A battery hatch on a vehicle's sloping nose needs a seal against splashes from wet grass. Ten a year.

Work from the middle of the opening, x across and y along the slope. The opening is 290 x 184 mm with 8 mm corners. The flat face around it is 211 mm long in y before the hull bends away. The cover is a stiff steel sheet, 332 mm wide.

Six M5 screws at x ±157 and y 0, ±82 pass through steel spacer rings, 10 mm across and 2 mm high. These rings set the gap under the cover. The hatch is opened for battery changes, so the seal must stay on the hull and keep the loose rings in place.

The rings fix the gap at 2 mm, so the seal's height is the main choice. Foam 3 mm thick is squeezed by a third: enough to follow a painted sheet, and little enough for six screws to close.

A single frame, laser cut from sheet, has no joints at its corners for water to find. It is glued to the hull. Inside it follows the opening. Outside it measures 332 x 204 mm, as wide as the cover and short enough to stay on the flat part of the slope.

That leaves 10 mm of foam along the long sides. The ends are 21 mm wide, because the screws pass there. Their holes are 9 mm, 1 mm less than the spacer rings, so the foam grips them. This face looks forward and down, and holes of 10 mm would let the rings drop out when the cover is off. Inside each ring 7 mm of foam still run past, so water that spreads from a screw between cover and hull stays outside the seal. The foam can't stop water that follows a thread, because the screws run through the hull into open nuts; there only the tight screw head, the clamped ring and the screw's nylon patch hold it back.

CAD program (CadQuery, mm):

```python
"""Nose gasket."""

import cadquery as cq

HATCH_WIDE = 290
HATCH_LAP = 12
NOSE_HATCH = 184
GASKET_T = 3


def block(x, y, z, corner):
    """A box centred on the origin and standing on XY, with its upright edges rounded."""
    return cq.Workplane("XY").box(x, y, z, centered=(True, True, False)).edges("|Z").fillet(corner)


def hatch_screws(high):
    return [(s * (HATCH_WIDE / 2 + HATCH_LAP), k * (high / 2 - 10)) for s in (-1, 1) for k in (-1, 0, 1)]


HATCH_LONG = HATCH_WIDE + 3.5 * HATCH_LAP
high = NOSE_HATCH

gasket = (
    block(HATCH_LONG, high + 2 * HATCH_LAP - 4, GASKET_T, 4)
    .cut(block(HATCH_WIDE, high, GASKET_T, 8))
    .faces(">Z")
    .workplane(origin=(0, 0, GASKET_T))
    .pushPoints(hatch_screws(high))
    .hole(9)  # 1 less than the spacer rings, so that the foam grips them
)

result = gasket
```
